- The moving post of a lifting column, with a robot arm on its head. Datum: its foot, z up; y points to the guide.
- Guide plate at its rear: top edge at z 95, M8 screws at x ±50, z 16, 48 and 80. The plate's edge should take weight.
- Foot and head each carry a plate with four M8 screws on a 126 mm square.
- Inside: a 25 mm lifting screw and its nut, with a flange 62 long and 48 wide, at y −8. The nut's grease nipple points to +x at z 20.
- It passes through a lid window of 153 x 153 mm. At the lowest position the lid's top is at z 1,047, and a finger must fit under the head plate.
- Loads: 480 N m and 260 N m of bending, 400 N m of twist, 610 N weight.
- The arm's static moment is 262 N m; at 1.3 m reach it should sag little.
- Visible, wiped; 400 a year.

A long hollow post with the same section throughout suits an extrusion, and 430 m a year justify its own die. It is sawn to 1,076 mm, which leaves 29 mm for a finger above the lid, then milled, tapped and anodised.

The section is 150 mm square with 5 mm walls, 1.5 mm clear of the window. Stiffness decides it: with I = 15.2 × 10⁶ mm⁴, 262 N m tilts the head by 262,000 × 981 / (70,000 × 15.2 × 10⁶) = 0.24 mrad, or 0.3 mm at 1.3 m.

Thin walls hold no M8 thread, so the corners are solid, 33 x 21 mm. They take the guide plate's six threads over 20.5 mm and the end plates' screws in ports along the length. Between them the screw and its nut have room.

The rear is milled 0.5 mm deep over the lowest 95 mm. This gives the plate a flat seat and leaves a shoulder on its top edge. An 18 mm hole at z 20 lets the grease gun in.

CAD program (CadQuery, mm):

```python
"""Ram."""

import cadquery as cq

LIFTED = 515
PAD = 8
PLATE = 20
PLATE_TOP = PAD + PLATE
CASING_TOP = 1220
RAM, RAM_WALL, RAM_ROUND, RAM_PORTS = 150, 5, 6, 126
RAM_CORNER, RAM_SEAT, NIPPLE_Z = (33, 21), 0.5, 20  # its solid corners; what is milled off for the carriage; the ball nut's grease nipple
DECK_POST = 50
DECK = 20
SCREW_Y = -8
DECK_TOP = PLATE_TOP + DECK_POST + DECK
BUFFER_H = 60
NUT_PLATE = 15
RAM_CLEAR = 29
RAM_Z = DECK_TOP + BUFFER_H + NUT_PLATE + LIFTED
RAM_TOP = CASING_TOP + RAM_CLEAR + LIFTED
CARRIAGE_H = 234
CARRIAGE_LOW = PLATE_TOP + 6
CARRIAGE_Z = CARRIAGE_LOW + CARRIAGE_H / 2 + LIFTED
RAM_SCREW_GRID, RAM_SCREW_Z = (100, 32, 2, 3), 48  # the carriage's screws, over the ram's foot
PITCH = {2.5: 0.45, 3: 0.5, 4: 0.7, 5: 0.8, 6: 1.0, 8: 1.25, 10: 1.5}


def hollow(width, depth, wall, corner, length):
    """An extrusion's void, which leaves its corners solid for screws."""
    inner_x, inner_y = width / 2 - corner[0], depth / 2 - corner[1]
    wide = cq.Workplane("XY").rect(width - 2 * wall, 2 * inner_y).extrude(length).edges("|Z").fillet(3)
    deep = cq.Workplane("XY").rect(2 * inner_x, depth - 2 * wall).extrude(length).edges("|Z").fillet(3)
    inner_corners = cq.selectors.BoxSelector((-inner_x - 1, -inner_y - 1, 0), (inner_x + 1, inner_y + 1, length))
    return wide.union(deep).edges("|Z").edges(inner_corners).fillet(6)


RAM_SEAT_LEN = CARRIAGE_Z + CARRIAGE_H / 2 - RAM_Z  # its shoulder rests on the carriage's top edge

length = RAM_TOP - RAM_Z
ram = (
    cq.Workplane("XY")
    .rect(RAM, RAM)
    .extrude(length)
    .edges("|Z")
    .fillet(RAM_ROUND)
    .cut(hollow(RAM, RAM, RAM_WALL, RAM_CORNER, length))
)
seat = (
    cq.Workplane("XY", origin=(0, RAM / 2, 0))
    .box(RAM, 2 * RAM_SEAT, RAM_SEAT_LEN, centered=(True, True, False))
)
ram = ram.cut(seat)

# Threads in the screw ports
ram = (
    ram.faces(">Z").workplane(origin=(0, 0, 0))
    .rarray(RAM_PORTS, RAM_PORTS, 2, 2)
    .hole(8 - PITCH[8])
)
for end in (">Z", "<Z"):
    ram = (
        ram.faces(end).workplane(origin=(0, 0, 0))
        .rarray(RAM_PORTS, RAM_PORTS, 2, 2)
        .hole(8, 24)
    )

# Threads for the carriage
carriage_threads = (
    cq.Workplane("XZ", origin=(0, RAM / 2 - RAM_SEAT, RAM_SCREW_Z))
    .rarray(*RAM_SCREW_GRID)
    .circle(8 / 2)
    .extrude(RAM_CORNER[1])
)

# The way for the grease gun
nipple_hole = (
    cq.Workplane("YZ", origin=(RAM / 2, SCREW_Y, NIPPLE_Z))
    .circle(18 / 2)
    .extrude(-RAM_WALL)
)

result = ram.cut(carriage_threads).cut(nipple_hole)
```
